- This is the post of a desk bell: it holds the gong, guides the push rod and carries the clapper's pivot.
- Datum: its underside, z = 0, on the bell's axis.
- Below: a 15 mm seat with a 5.5 mm hole through 5 mm of metal, then a 1.2 mm washer and an M5 nut, 4.7 mm high.
- Above: the gong's crown rests at z = 76.5. It is 2.5 mm thick with an 8.2 mm hole; the neck below is 15.8 mm wide inside. A hand nut, M8 × 0.75 and threaded 7.4 mm deep, clamps it.
- Rod: 4 mm, on the axis; its foot moves between z = 61.5 and 56.5.
- Clapper: pivot at x = 7.5, z = 57.5, along y, on a 2.5 × 14 mm pin pressed into its 6.7 mm wide barrel. An arm 4.5 mm thick reaches the axis. The 16.5 mm head hangs 26.7 mm below, 16° outward.
- Load at z = 99: 150 N, 15° off plumb, up to 10.5 mm off the axis.
- 3,000 yearly.

The clapper's arm has to reach the rod on the axis, and its head hangs close beside the post. A flat open loop with a 9 mm window leaves the head over 4 mm, and a 7 mm slot between two lugs takes the barrel and arm.

The loop is 20 mm wide and 6 mm thick. Sideways, 39 N acts 79 mm above the limbs' foot, while 145 N presses 10.5 mm off the axis. Two 5.5 × 6 mm limbs with rounded edges see about 80 MPa, where cast brass CC754S yields: to be tested.

It is sand cast flat, with 2° of draft, then turned, threaded, milled and drilled. The lug holes are 2.6 mm, so the pin turns in them.

A 12 mm shoulder carries the crown inside the neck. The 7.5 mm spigot stands 5 mm above the crown, less than the nut's thread, so the nut clamps before it bottoms. The bored spigot may see about 75 MPa and needs the same test.

The model, in CadQuery:

```python
"""Frame."""

from math import cos, radians, sin, sqrt, tan
import cadquery as cq

DRAFT = 2
SEAT_R = 7.5
SEAT_Z = 21.5
CROWN_Z = 100.5
CROWN_T = 2.5
COLLAR_R, COLLAR_WAIST, COLLAR_H, COLLAR_CURVE = 8, 2, 15, 22
FRAME_T, FRAME_EDGE, FOOT_HALF = 6, 1.2, 6
LIMB_W, WINDOW_HALF, WINDOW_BOTTOM, WINDOW_TOP = 5.5, 4.5, 15.5, 52  # open loop
LOOP_BOTTOM, LOOP_TOP = 8, 68
LUG_GAP, LUG_R, LUG_HOLE, LUG_FLARE, SLOT_TOP = 7, 3.5, 2.6, 10, 66  # the slot between the lugs, and degrees of their gussets
SHOULDER_D, COLUMN_FOOT, COLUMN_CONE = 12, 62, 5
SHOULDER_Z = CROWN_Z - CROWN_T - SEAT_Z
STUD_D = 5
STUD_L = 13
SPIGOT_D = 8
SPIGOT_L = 7.5
THREAD_CHAMFER = 0.6
SHANK_D = 4
ROD_PLAY = 0.2
PIVOT_X = 7.5
PIVOT_Z = 79
PIN_L = 14
PIN_EDGE = 0.25


def frame_loop():
    """The flat open loop, with its foot."""
    loop_r = WINDOW_HALF + LIMB_W
    low, high = LOOP_BOTTOM + loop_r, LOOP_TOP - loop_r
    # the blend between foot and loop: its centre, and where it touches the loop
    blend_y = 2 * FOOT_HALF
    blend_z = low - sqrt((loop_r + FOOT_HALF) ** 2 - blend_y**2)
    share = loop_r / (loop_r + FOOT_HALF)
    touch_y, touch_z = blend_y * share, low - (low - blend_z) * share
    window = (
        cq.Workplane("YZ", origin=(0, 0, (WINDOW_BOTTOM + WINDOW_TOP) / 2))
        .slot2D(WINDOW_TOP - WINDOW_BOTTOM, 2 * WINDOW_HALF, 90)
        .extrude(FRAME_T / 2, taper=-DRAFT)
    )
    return (
        cq.Workplane("YZ")
        .moveTo(FOOT_HALF, COLLAR_WAIST)
        .lineTo(FOOT_HALF, blend_z)
        .tangentArcPoint((touch_y, touch_z), relative=False)
        .tangentArcPoint((loop_r, low), relative=False)
        .lineTo(loop_r, high)
        .threePointArc((0, LOOP_TOP), (-loop_r, high))
        .lineTo(-loop_r, low)
        .tangentArcPoint((-touch_y, touch_z), relative=False)
        .tangentArcPoint((-FOOT_HALF, blend_z), relative=False)
        .lineTo(-FOOT_HALF, COLLAR_WAIST)
        .close()
        .extrude(FRAME_T / 2, taper=DRAFT)
        .cut(window)
        .faces(">X")
        .edges("not <Z")
        .fillet(FRAME_EDGE)
        .mirror("YZ", union=True)
    )


def frame_casting():
    """The frame without its threaded ends, slot and holes."""
    flare, pivot = radians(LUG_FLARE), PIVOT_Z - SEAT_Z
    root = LUG_R / cos(flare) + PIVOT_X * tan(flare)
    tip_x, tip = PIVOT_X + LUG_R * sin(flare), LUG_R * cos(flare)
    half, reach = PIN_L / 2 + PIN_EDGE, PIVOT_X + 2 * LUG_R
    half_end = half - reach * tan(radians(DRAFT))
    drafted = (
        cq.Workplane("XY")
        .polyline([(0, -half), (reach, -half_end), (reach, half_end), (0, half)])
        .close()
        .extrude(SHOULDER_Z)
    )
    lugs = (
        cq.Workplane("XZ")
        .moveTo(0, pivot - root)
        .lineTo(tip_x, pivot - tip)
        .threePointArc((PIVOT_X + LUG_R, pivot), (tip_x, pivot + tip))
        .lineTo(0, pivot + root)
        .close()
        .extrude(half + 1, both=True)
        .intersect(drafted)
    )
    collar = (
        cq.Workplane("XZ")
        .moveTo(SEAT_R, 0)
        .radiusArc((COLLAR_R, COLLAR_WAIST), -COLLAR_R / 2)
        .radiusArc((FRAME_T / 4, COLLAR_H), -COLLAR_CURVE)
        .lineTo(0, COLLAR_H)
        .lineTo(0, 0)
        .close()
        .revolve(360, (0, 0, 0), (0, 1, 0))
    )
    column = (
        cq.Workplane("XZ")
        .polyline([
            (0, COLUMN_FOOT), (FRAME_T / 4, COLUMN_FOOT), (SHOULDER_D / 2, COLUMN_FOOT + COLUMN_CONE),
            (SHOULDER_D / 2, SHOULDER_Z), (0, SHOULDER_Z),
        ])
        .close()
        .revolve(360, (0, 0, 0), (0, 1, 0))
    )
    return frame_loop().union(lugs).union(collar).union(column)


stud = cq.Workplane("XY").circle(STUD_D / 2).extrude(-STUD_L)
spigot = cq.Workplane("XY", origin=(0, 0, SHOULDER_Z)).circle(SPIGOT_D / 2).extrude(SPIGOT_L)
slot = (
    cq.Workplane("YZ", origin=(0, 0, WINDOW_TOP))
    .slot2D(2 * (SLOT_TOP - WINDOW_TOP), LUG_GAP, 90)
    .extrude(PIVOT_X + 2 * LUG_R, both=True)
)
rod_bore = cq.Workplane("XY", origin=(0, 0, WINDOW_TOP)).circle((SHANK_D + ROD_PLAY) / 2).extrude(SHOULDER_Z)
pin_hole = (
    cq.Workplane("XZ", origin=(PIVOT_X, 0, PIVOT_Z - SEAT_Z))
    .circle(LUG_HOLE / 2)
    .extrude(PIN_L, both=True)
)

result = (
    frame_casting()
    .union(stud)
    .union(spigot)
    .faces("<Z or >Z")
    .edges()
    .chamfer(THREAD_CHAMFER)
    .cut(slot)
    .cut(rod_bore)
    .cut(pin_hole)
)
```
